The cradle is the welded middle of a robot's boom, and this tube is its body. Lengths are from the elbow axis, rearward positive; heights and widths are from the boom's axis.

- A round boom tube of 38 mm runs through it.
- Welded end pieces meet it at -258 and +130 mm.
- The elbow block and the elbow jack's crank plates are welded underneath.
- Three camera pads are welded on top, tapped M5 right through at -115, -10 and +105 mm, 9 mm to each side.
- On the right a cable box needs M3 threads at 18.5 and 121.5 mm, at heights 14.5 and -12.5 mm; a terminal box needs them at -238 and -210 mm, height 13 mm.
- Loads: 250 Nm of bending and 4,500 N lengthwise.
- 25 a year, outdoors.

Almost everything here is welded or screwed to a flat, so I choose square box section over round tube. 45 × 45 × 3 mm leaves 39 mm inside, which passes the boom tube with 0.5 mm to spare on each side.

Its section modulus is about 6,450 mm³, but only some 5,400 mm³ at the holes in the top, which also shift the neutral axis downward. Bending then gives about 46 MPa and the lengthwise force 10 MPa, about 56 MPa together. 6061 keeps some 100 MPa beside its welds, so the softening is acceptable here.

The tube is sawn to 388 mm. Under the camera pads it has six 5.5 mm holes, so that the tap for the pads' M5 threads can run out. The six M3 threads go straight into the right wall, where 3 mm gives six turns. They are tapped after welding.

The model, in FreeCAD:

```python
"""Cradle tube."""

import FreeCAD as App
import Part
from FreeCAD import Vector

CLEAR = {3: 3.4, 4: 4.5, 5: 5.5, 6: 6.6, 8: 9, 10: 10.5}
BOX_WALL, BOX_R = 3, 3  # wall and outer corner radius
SIDES = (-1, 1)
UP = Vector(0, 0, 1)
TO_RIGHT = Vector(0, 1, 0)
CRADLE = 45
CRADLE_X = (-258, 130)
TERMINAL_SCREWS = [(-238, 13), (-210, 13)]
JUNCTION_AT = (70, 1)
JUNCTION_SCREWS = (103, 27)
SADDLE_PAD_X = (-115, -10, 105)
SADDLE_SCREW_Y = 9
SADDLE_SCREWS = [(x, s * SADDLE_SCREW_Y) for x in SADDLE_PAD_X for s in SIDES]


def corners(length, width):
    return [(i * length / 2, j * width / 2) for i in SIDES for j in SIDES]


def box_section(width, height, start, end):
    length = end - start
    outer = Part.makeBox(length, width, height, Vector(start, -width / 2, -height / 2))
    outer = outer.makeFillet(BOX_R, [e for e in outer.Edges if e.BoundBox.XLength > length / 2])
    inner_width, inner_height = width - 2 * BOX_WALL, height - 2 * BOX_WALL
    inner = Part.makeBox(length, inner_width, inner_height, Vector(start, -inner_width / 2, -inner_height / 2))
    return outer.cut(inner)


def hole(at, way, diameter, depth):
    return Part.makeCylinder(diameter / 2, depth, Vector(*at), way)


cradle = box_section(CRADLE, CRADLE, *CRADLE_X)
holes = []
for x, y in SADDLE_SCREWS:
    holes.append(hole((x, y, 0), UP, CLEAR[5], CRADLE))  # room for the tap under the pads
for x, z in TERMINAL_SCREWS + [(JUNCTION_AT[0] + x, JUNCTION_AT[1] + z) for x, z in corners(*JUNCTION_SCREWS)]:
    holes.append(hole((x, 0, z), TO_RIGHT, 3, CRADLE))
for tool in holes:
    cradle = cradle.cut(tool)

result = cradle
Part.show(result)
```
